We need a cover over three spur gears on the side of a robot's wrist. It keeps grease in and coolant mist out, and takes knocks from workpieces.

Datum: the fork's flat side face, with x=0 on the tilt axis and x running toward the elbow. The face is rounded to R62 about x=0, narrows to 99 mm high at x=67, and is 114 mm high from x=140 to its end at x=182. A gasket, 0.4 mm thick when clamped, lies on its rim.

The fork has M4 threads at these places: six on a 56.5 mm radius, every 36° from 90° to 270°; (64, ±44); (112, ±49.5); (176.5, 0) and (176.5, ±49).

The gears are 43 mm across, at x=0, 41 and 82, and reach 12 mm off the face; their screw heads reach 15.2 mm. Fresh grease goes in from outside. Stay within 30 mm of the face. 300 a year.

A closed, domed shell with a thick rim is a natural casting, so I pour it in sand in A356-T6, rim up, then face the rim and drill it.

The rim is 11 mm wide. That takes an 8 mm counterbore for each M4 head and still leaves over 1 mm of metal outside it. The heads sit 5 mm above the gasket, so short screws do and the heads are largely sunk. The three rear seats are open to the back.

The roof is a 4 mm vault of R145, 21 mm high on the middle line, and it falls away as a dome at the front. Inside it is 17 mm high, so with the gasket it clears the highest screw heads by 2.2 mm. The flanks have draft to leave the sand. A boss under the roof at x=115, beyond the last gear, holds an M6 thread for the grease inlet and its plug.

CAD program (build123d, mm):

```python
"""Gear cover. z=0 is the underside of the rim, on the gasket and so 0.4 mm off the fork's face; z runs outward, and x is the brief's."""

import math
from collections import namedtuple
from build123d import *

BELT_R = 57
GEAR_R = 62
WAIST_X = 64
WAIST_HALF = 49
ROOT_X = 182
ROOT_HALF = 57
FORK_HALF = 60
COVER_H = 21
COVER_CROWN_R = 145
COVER_WALL = 4
COVER_RIM = 11
COVER_SEAT = 5
GEAR_DOME_X = -32
NEEDLE_SEAT_D = 13.98  # a reamed seat elsewhere in the arm; this cover has none
PORT_5_R = 34
PITCH = {3: 0.5, 4: 0.7, 5: 0.8, 6: 1, 8: 1.25, 10: 1.5, 12: 1.75}
REAMING = {4: 0.2, 6: 0.2, 8: 0.2, 10: 0.2, NEEDLE_SEAT_D: 0.48, 22: 0.5}  # what the drill leaves in a reamed hole
CUT = Mode.SUBTRACT
WAYS = {"+X": (1, 0, 0), "-X": (-1, 0, 0), "+Y": (0, 1, 0), "-Y": (0, -1, 0), "+Z": (0, 0, 1), "-Z": (0, 0, -1)}
Holes = namedtuple("Holes", "plane spots d depth kind sink", defaults=("drill", None))  # kind: drill, ream, tap, ream through, tap through; sink: counterbore (d, depth)


def facing(way, x=0, y=0, z=0, turn=0):
    """The plane through a point that looks along an axis."""
    return turned_by(Plane((x, y, z), WAYS["+Y" if way[1] == "X" else "+X"], WAYS[way]), turn)


def turned_by(plane, turn=0, x=0, y=0):
    return Plane(plane.location * Pos(x, y) * Rot(0, 0, turn))


def polar(r, angle):
    return r * math.cos(math.radians(angle)), r * math.sin(math.radians(angle))


def grid(w, h, x=0, y=0):
    return [(x - w / 2, y - h / 2), (x + w / 2, y - h / 2), (x + w / 2, y + h / 2), (x - w / 2, y + h / 2)]


def oblong(w, h, r=0, x=0, y=0):
    return [(*p, r) for p in grid(w, h, x, y)]


def corners(points):
    """Each corner (x, y, radius) of an outline as the start, middle and end of its arc; a sharp one as one point."""
    out = []
    for before, here, after in zip(points[-1:] + points[:-1], points, points[1:] + points[:1]):
        p, r = Vector(*here[:2]), here[2] if len(here) > 2 else 0
        u, v = (Vector(*before[:2]) - p).normalized(), (Vector(*after[:2]) - p).normalized()
        half = math.acos(max(-1, min(1, u.dot(v)))) / 2
        out.append((p + u * (r / math.tan(half)), p + (u + v).normalized() * (r / math.sin(half) - r), p + v * (r / math.tan(half))) if r else (p,))
    return out


def sketch(points, plane=Plane.XY):
    arcs, edges = corners(list(points)), []
    for arc, following in zip(arcs, arcs[1:] + arcs[:1]):
        if len(arc) == 3:
            edges.append(Edge.make_three_point_arc(*arc))
        if (following[0] - arc[-1]).length > 1e-6:
            edges.append(Edge.make_line(arc[-1], following[0]))
    return Face(Wire(edges)).moved(plane.location)


def prism(plane, points, z0, z1, mode=Mode.ADD, taper=0):
    face = sketch(points, plane.offset(z0))
    way = plane.z_dir * math.copysign(1, z1 - z0)
    return extrude(face if face.normal_at().dot(way) > 0 else -face, abs(z1 - z0), taper=taper, mode=mode)


def lathe(profile, plane=Plane.XY, mode=Mode.ADD, arc=360):
    """A profile (radius, z, fillet) revolved about the plane's normal."""
    return revolve(sketch(profile, Plane(plane.origin, plane.x_dir, -plane.y_dir)), Axis(plane.origin, plane.z_dir), arc, mode=mode)


def rod(d, z0, z1, plane=Plane.XY, mode=Mode.ADD, spots=((0, 0),)):
    with BuildSketch(plane.offset(min(z0, z1))) as circles:
        with Locations(*spots):
            Circle(d / 2)
    return extrude(circles.sketch, abs(z1 - z0), mode=mode)


def drill(*patterns):
    for h in patterns:
        rod(h.d, -h.depth, 0, h.plane, CUT, h.spots)
        if h.kind == "tap":
            rod(round(h.d - PITCH[h.d] + 0.01, 1), -h.depth - 3 * PITCH[h.d], 0, h.plane, CUT, h.spots)
        if h.kind == "ream":
            rod(h.d - REAMING[h.d], -h.depth - 1, 0, h.plane, CUT, h.spots)
        if h.sink:
            rod(h.sink[0], -h.sink[1], 0, h.plane, CUT, h.spots)


BELT_SIDE = facing("-Y", y=-FORK_HALF)
GEAR_SIDE = facing("+Y", y=FORK_HALF)
ROOT_SPOTS = [(WAIST_X, 44), (WAIST_X, -44), (ROOT_X - 5.5, 49), (ROOT_X - 5.5, 0), (ROOT_X - 5.5, -49), (112, 49.5), (112, -49.5)]
BELT_SPOTS, GEAR_SPOTS = ([polar(r - COVER_RIM / 2, a) for a in range(90, 271, 36)] + ROOT_SPOTS for r in (BELT_R, GEAR_R))
ARC_SPOTS = [(74, 0), (88, 28), (88, -28)]
COVER_SCREWS = [Holes(BELT_SIDE, BELT_SPOTS + ARC_SPOTS, 4, 9, "tap"), Holes(GEAR_SIDE, GEAR_SPOTS, 4, 9, "tap")]


def wrist_outline(cheek, inset=0):
    r, waist = cheek - inset, WAIST_HALF - inset
    lead = math.asin(r / math.hypot(WAIST_X, waist)) - math.atan2(waist, WAIST_X)
    side = [(-r, r, r), (r * math.tan(lead / 2), r, r), (WAIST_X, waist, 50), (128, ROOT_HALF - inset, 200), (ROOT_X - inset, ROOT_HALF - inset, 4)]
    return [(x, -z, k) for x, z, k in side] + side[::-1]


COVER_TOP = facing("+Z", z=COVER_H)
BELT_COVER_HOLES, GEAR_COVER_HOLES = (Holes(COVER_TOP, screws.spots, 4.5, COVER_H, sink=(8, COVER_H - COVER_SEAT)) for screws in COVER_SCREWS)
BELT_COVER_PORT, GEAR_COVER_PORT = Holes(COVER_TOP, [(PORT_5_R, 0)], 10, 12, "tap"), Holes(COVER_TOP, [(115, 0)], 6, 9, "tap through")
DUCT = Holes(COVER_TOP, BELT_COVER_PORT.spots, 4.5, COVER_H)
COVER_NOTCHES = [oblong(20, 8, 4, x + 6, y) for x, y in ROOT_SPOTS[2:5]]  # the rear screws' seats are open to the back


def crown(r, dome_x):
    """Keeps what lies under the cover's vault, which falls away as a dome in front of dome_x."""
    lathe([(0, dome_x - r), (r, dome_x - r, r), (r, 200), (0, 200)], facing("+X", z=COVER_H - COVER_CROWN_R, turn=-90), Mode.INTERSECT)


def cover_casting(cheek, dome_x, port, bosses=(), stock=0):
    with BuildPart() as cover:
        loft([sketch(wrist_outline(cheek), Plane.XY.offset(-stock)), sketch(wrist_outline(cheek, 0.7), Plane.XY.offset(COVER_H + 1))], ruled=True)
        crown(COVER_CROWN_R, dome_x)
        fillet([e for flank in cover.faces() if flank.vertices().sort_by(Axis.Z)[0].Z < 1 for e in flank.edges() if min(v.Z for v in e.vertices()) > 1], 1.5)
        with BuildPart(mode=CUT):
            loft([sketch(wrist_outline(cheek, COVER_RIM), Plane.XY.offset(-stock)), sketch(wrist_outline(cheek, COVER_RIM + 0.9), Plane.XY.offset(COVER_H + 1))], ruled=True)
            crown(COVER_CROWN_R - COVER_WALL, dome_x)
            for spot in bosses:
                lathe([(0, -stock), (5.5, -stock), (6.5, COVER_H), (0, COVER_H)], facing("+Z", *spot), CUT)
            low = port.depth + stock * (port is DUCT)
            lathe([(0, -low), (9, -low), (10, 0), (0, 0)], turned_by(COVER_TOP, 0, *port.spots[0]), CUT)
    return cover.part


with BuildPart() as cover:
    add(cover_casting(GEAR_R, GEAR_DOME_X, GEAR_COVER_PORT))
    drill(GEAR_COVER_HOLES, GEAR_COVER_PORT)
    for notch in COVER_NOTCHES:
        prism(COVER_TOP, notch, 0, COVER_SEAT - COVER_H, CUT)

result = cover.part
```
